- Holds a drone's control receiver and its aerial on a landing leg, away from the electronics in the hub.
- The leg is a carbon tube of 18 mm diameter. It leans 26 degrees from vertical, going outward as it goes down.
- The holder's top is 165 mm down the leg. It goes on over the leg's upper end before the leg is fitted to the hub.
- Receiver: 6 x 13 x 44 mm, 6 g, with its leads leaving at the top.
- Aerial: 3 mm diameter, 125 long, 2 g. It must hang vertically and clear of the leg.
- Loads are only those of landings, twice the parts' own weight, and vibration in flight.
- Outdoors, with splashes from wet grass.
- 60 a year.

With two small things to hold at different angles on a round tube, printing saves several pieces. Sintered PA12 makes the sleeve, pocket and aerial holder as one, without a mould.

The sleeve is 76 mm long with 2 mm added round the leg. Its 18.4 mm bore leaves a 0.2 mm film for glue, and a chamfer at the lower end leads it onto the tube.

The receiver drops into a pocket on the outer side, 0.2 mm clear all round and open at the top for its leads. A 2 mm floor carries it. Left open, the pocket would be a cup without a drain: splashes would stand round the receiver, and vibration would rattle it. So tape is wound round the receiver's lower end until it slides in without play. The rim is 2 mm above the receiver, and that depth is filled with neutral-cure silicone, round the leads and out to the walls, which keeps the water out and the receiver in.

The aerial goes on the inner side. Its 3.4 mm hole is turned 26 degrees to the sleeve, which cancels the leg's lean. Because the leg runs outward below it, the hanging aerial moves away from the tube. On the outer side it would cross the leg. The hole runs straight through, 0.2 mm clear of the aerial, and a dry aerial would slide out, so it is bonded in with the same silicone.

CAD program (build123d, mm):

```python
"""Leg sleeve. Hangs down from z = 0; the receiver's pocket is on the outer side."""

from build123d import *

LEG_D = 18
LEG_SPLAY = 26
GLUE_GAP = 0.4
SLEEVE_L = 76
RECEIVER = (6, 13, 44)
AERIAL_D = 3
UP = (Align.CENTER, Align.CENTER, Align.MIN)
DOWN = (Align.CENTER, Align.CENTER, Align.MAX)
RECEIVER_AT = Pos(LEG_D / 2 + 2 + RECEIVER[0] / 2, 0, -RECEIVER[2] - 4)  # in the sleeve's coordinates
AERIAL_AT = Pos(-LEG_D / 2 - 9, 0, 8 - SLEEVE_L) * Rot(0, LEG_SPLAY, 0)

with BuildPart() as holder:
    Cylinder(LEG_D / 2 + 2, SLEEVE_L, align=DOWN)
    with BuildSketch(Plane.XY.offset(-2)):
        with Locations((RECEIVER_AT.position.X - 2, 0)):
            RectangleRounded(RECEIVER[0] + 8, RECEIVER[1] + 4, 3)
    extrude(amount=-RECEIVER[2] - 4)
    with Locations((-LEG_D / 2 - 4, 0, 8 - SLEEVE_L)):
        Box(9, 5, 9)
    with Locations(AERIAL_AT):
        Cylinder(4, 12)
        Hole((AERIAL_D + GLUE_GAP) / 2, 12)
    with Locations(RECEIVER_AT):
        Box(RECEIVER[0] + GLUE_GAP, RECEIVER[1] + GLUE_GAP, 2 * RECEIVER[2], align=UP, mode=Mode.SUBTRACT)  # silicone fills the 2 above the receiver
    with Locations(Location((0, 0, -SLEEVE_L), (180, 0, 0))):
        CounterSinkHole((LEG_D + GLUE_GAP) / 2, LEG_D / 2 + 1, SLEEVE_L, 90)

result = holder.part
```
